- Six push buttons on a robot arm each release one joint's brake, and a joint that is released by mistake can drop. This part stops a sleeve or an elbow from pressing them, yet lets a finger in.
- It also clamps the rubber membrane that seals the buttons: 1 mm thick, to be squeezed to 0.8 mm.
- Beneath it is a flat pad on an aluminium cover, 46 x 166 mm with rounded corners.
- From the pad's middle, the buttons lie on the long centre line at ±11, ±33 and ±55 mm. Each works through a 14 mm hole in the cover, and its top ends 0.5 mm below the pad's face.
- Surroundings: dust, and water from a hose.
- 1,500 are needed a year.

The guard has to stand higher than the membrane and press on it evenly. A flat plate does both. I cut it from 3 mm mild steel, 44 x 164 mm, 1 mm inside the pad all round.

Over each button is a 16 mm hole. A fingertip fits in and presses the membrane, which lies 3 mm below the plate's outer face, while a flat hand or an arm rests on the steel. At 22 mm pitch, 6 mm of metal remains between the holes. The holes are 2 mm wider than those in the cover, so the rubber can give round the finger.

Eight M4 screws in two rows, 44 mm apart along the plate, squeeze the membrane all along. They stand 15 mm off the centre line, clear of the button holes.

The plate is tumbled, because fingers touch its edges, and powder-coated black against the water.

Six like holes don't tell which joint each one releases, and a finger in the wrong one can drop the arm. So each joint's number, 6 mm high, is printed on the 14 mm of steel beside its hole, in white two-part ink over the powder coat. The plate stands upright on the arm, and its numbers run from 1 at the top to 6 at the bottom; the designer of the board beneath is asked to wire the buttons in that order. The plate also fits turned end for end, which puts the numbers upside down, so whoever fits it checks each number against its joint.

CAD program (CadQuery, mm):

```python
"""Button guard: z = 0 is its face on the membrane, 0.8 mm above the pad; the screws' levels count from the pad."""

import cadquery as cq

CLEARANCE = {3: 3.4, 4: 4.5, 5: 5.5, 6: 6.6, 8: 9, 10: 11, 12: 13.5, 16: 17.5, 20: 22}


def grid(us, vs):
    return [(u, v) for u in us for v in vs]


PLATE = 3
BUTTONS = grid((0,), range(-55, 56, 22))  # from joint 6 up to joint 1; each number is printed upright at x = 15 on the outer face
GUARD_SCREWS = grid((-15, 15), range(-66, 67, 44))

plate = (
    cq.Workplane("XY")
    .box(44, 164, PLATE, centered=(True, True, False))
    .edges("|Z")
    .fillet(15)
)

windows = (
    cq.Workplane("XY")
    .pushPoints(GUARD_SCREWS)
    .circle(CLEARANCE[4] / 2)
    .extrude(PLATE)
    .pushPoints(BUTTONS)
    .circle(16 / 2)
    .extrude(PLATE)
)

result = plate.cut(windows)
```
